Two of these fix the stationary jaw of locking pliers in its handle, 400,000 a year in all, and the jaw must not shift under load. Each passes through a 4.86 mm hardened tang between two sheet cheeks of 1.52 mm, all with 4.1 mm holes, and the worse loaded of the two takes 1.6 kN across its axis. The tool may be 13 mm thick overall.

Any play here would show many times over at the tips of long jaws, so the joint must be tight, not just strong. The rivet goes in as a plain 4 mm shank and is squeezed until it swells to 4.1 mm and fills the holes of cheeks and tang, while its heads clamp all three together.

That asks for a steel that flows but is stronger than plain rivet wire: 23MnB4, cold-headed, nickel plated and left unhardened. In double shear it carries 1,600 / (2 × 13.2) = 61 MPa.

The grip is 4.86 + 2 × 1.52 = 7.9 mm. The heads are low domes, 6 mm across and 1.4 mm high, which makes 10.7 mm over both and stays inside the 13 mm.

The part in FreeCAD (millimetres):

```python
"""Rivet."""

import math

import FreeCAD as App
import Part
from FreeCAD import Vector

PLATE, SIDE_PLAY = 4.76, 0.1  # moving jaw and link are of one thickness (3/16 inch), and both handles fit it
RIVET_PLAY, RIVET_RIM = 0.1, 0.2  # a rivet goes into its holes with this play
PIVOT_RIVET = (4, 3.5, 6, 1.4)
HOLE = PIVOT_RIVET[0] + RIVET_PLAY
RIVET = (HOLE, HOLE, *PIVOT_RIVET[2:])  # swells until it fills the holes of tang and cheeks
FIXED_T = PLATE + SIDE_PLAY
SHEET = 1.52
CHEEK = FIXED_T / 2 + SHEET


def rivet(shank, tenon, head, height, half_grip):
    rim = half_grip + RIVET_RIM
    rise = height - RIVET_RIM
    dome = ((head / 2) ** 2 + rise**2) / (2 * rise)
    top = half_grip + height
    half_angle = math.asin(head / 2 / dome) / 2
    mid_x = dome * math.sin(half_angle)
    mid_z = top - dome * (1 - math.cos(half_angle))
    upper = Part.Arc(Vector(0, 0, top), Vector(mid_x, 0, mid_z), Vector(head / 2, 0, rim)).toShape()
    side = Part.makePolygon([
        Vector(head / 2, 0, rim),
        Vector(head / 2, 0, half_grip),
        Vector(shank / 2, 0, half_grip),
        Vector(tenon / 2, 0, -half_grip),
        Vector(head / 2, 0, -half_grip),
        Vector(head / 2, 0, -rim),
    ])
    lower = Part.Arc(Vector(head / 2, 0, -rim), Vector(mid_x, 0, -mid_z), Vector(0, 0, -top)).toShape()
    axis = Part.makeLine(Vector(0, 0, -top), Vector(0, 0, top))
    profile = Part.Face(Part.Wire([upper, *side.Edges, lower, axis]))
    return profile.revolve(Vector(0, 0, 0), Vector(0, 0, 1), 360)


result = rivet(*RIVET, CHEEK)
Part.show(result)
```
